- Joins one supply lead to the inner wiring of an energy meter. Ten per meter, 500,000 a year.
- Lead: 2.5 to 6 mm² copper, entering through a 5.5 mm throat centred 4 mm above the channel floor.
- Load: 6 A continuous, 120 A for 0.5 s, and the tightening of the clamps.
- Measured from the mouth: driver holes above at 6.5 and 15 mm, for M4 screws with 8 mm heads; bulkhead's rear face at 29 mm, with a stop rib 0.05 mm behind.
- Channel: 8.3 mm wide, 12.1 mm high under the retaining fingers. The part must also plug the bulkhead's window, which will be cut tight to its section.
- At the rear, a 2 mm wire or pin is soft-soldered 9.5 mm above the floor.
- Indoor air, no maintenance.

The part has to be conductor, nut and plug at once, so I use a solid 8 x 12 mm bar, 29 mm long. C360 brass saws, drills and taps cleanly, and nickel plating protects the contact and takes solder.

A 5 mm bore, 19 mm deep, takes the lead and runs past both screws. Its axis is 4 mm up, which leaves 1.5 mm below and beside it, and 5.5 mm above for M4 thread: nearly eight pitches. The screws are 8.5 mm apart, so their 8 mm heads clear. A 6.2 mm countersink leads strands in.

The weakest section, through a screw hole, still has about 53 mm² of brass; 120 A is only 2.3 A/mm² there.

The solder socket is 2.1 mm wide and 4.5 mm deep. It ends 5.5 mm short of the bore, so solder can't run into the clamp.

The model, in FreeCAD:

```python
"""Terminal."""

import FreeCAD as App
import Part
from FreeCAD import Vector

TERMINAL_W = 8
TERMINAL_L = 29
TERMINAL_H = 12
BORE_D = 5
BORE_L = 19
BORE_H = 4
CLAMPS = (6.5, 15)
COUNTERSINK = 6.2
TAIL_D, TAIL_L, TAIL_H = 2.1, 4.5, 9.5  # solder socket

terminal = Part.makeBox(TERMINAL_W, TERMINAL_L, TERMINAL_H, Vector(-TERMINAL_W / 2, 0, 0))

mouth = Vector(0, 0, BORE_H)
along = Vector(0, 1, 0)
terminal = terminal.cut(Part.makeCylinder(BORE_D / 2, BORE_L, mouth, along))
terminal = terminal.cut(Part.makeCone(COUNTERSINK / 2, 0, COUNTERSINK / 2, mouth, along))

terminal = terminal.cut(
    Part.makeCylinder(TAIL_D / 2, TAIL_L, Vector(0, TERMINAL_L, TAIL_H), Vector(0, -1, 0))
)

for y in CLAMPS:
    terminal = terminal.cut(Part.makeCylinder(2, TERMINAL_H - BORE_H, Vector(0, y, BORE_H)))

result = terminal
Part.show(result)
```
